The track sprocket of our seabed crawler is plastic and needs a hub between it and the output shaft. Take the hub's inner end as 0, outward positive.

The shaft is of 316 stainless steel and 11.97 mm thick here. A 4 mm acetal pin crosses it at 11 mm, and is meant to break in a jam; the hub must then turn freely on the shaft. A clip on the shaft starts 17.2 mm out. The housing's wall is at -1 mm, with a 13 mm hole round the shaft that stones must not enter.

The sprocket's inner face lies at 6 mm. It has a 20.2 mm bore and four M3 x 20 screws on a 14 mm radius, which reach 5.6 mm past that face. It passes 4 N m and a pull of 134 N, in sand and salt water. Ten a year, please.

Threads and a bearing bore in salt water call for stainless steel, so I turn the hub from 316 bar and ream the 12 mm bore. Once the pin has broken, that bore runs on the shaft, and the clip keeps the hub on. Dry, 316 on 316 can gall and seize, and the broken pin would then no longer spare the gears. So coat bore and shaft with marine grease before the hub goes on, and again with each new pin.

The flange is 35 mm across and 6 mm thick, just enough for 5.6 mm of screw. Its four M3 threads leave 2 mm to the rim. The screws share 4 / (4 x 0.014) = 71 N each. The flange also covers the housing's 13 mm hole with a 1 mm gap.

A 20 mm boss centres the sprocket and ends at 17 mm, 0.2 mm short of the clip. The 4 mm pin hole crosses it, with 3 mm of metal to the flange and 4 mm to the end. Threads and pin hole are drilled in a jig.

The part in OpenSCAD (millimetres):

```openscad
// Sprocket hub.

$fn = 96;

BOLT_R = 14;
SHAFT_D = 12;
HUB_PIN_Y = 155;
SHEAR_PIN_D = 4;
HUB_Y = 144;
HUB_D = 35;
HUB_T = 6;
HUB_BOSS = 20;
HUB_L = 17;
eps = 0.01;

sprocket_hub_profile = [
    [HUB_D / 2, 0],
    [HUB_D / 2, HUB_T - 0.5],
    [HUB_D / 2 - 0.5, HUB_T],
    [HUB_BOSS / 2, HUB_T],
    [HUB_BOSS / 2, HUB_L - 0.5],
    [HUB_BOSS / 2 - 0.5, HUB_L]
];

// The half section (r, z) of a round piece.
module turned(profile) {
    rotate_extrude()
        polygon(profile);
}

module sprocket_hub() {
    difference() {
        turned(concat([[SHAFT_D / 2, 0]], sprocket_hub_profile, [[SHAFT_D / 2, HUB_L]]));

        for (k = [0:3])
            rotate([0, 0, 90 * k])
                translate([BOLT_R, 0, -eps])
                    cylinder(d = 3, h = HUB_T + 2 * eps);  // M3

        translate([0, 0, HUB_PIN_Y - HUB_Y])
            rotate([0, 90, 45])
                cylinder(d = SHEAR_PIN_D, h = 2 * HUB_BOSS, center = true);
    }
}

sprocket_hub();
```
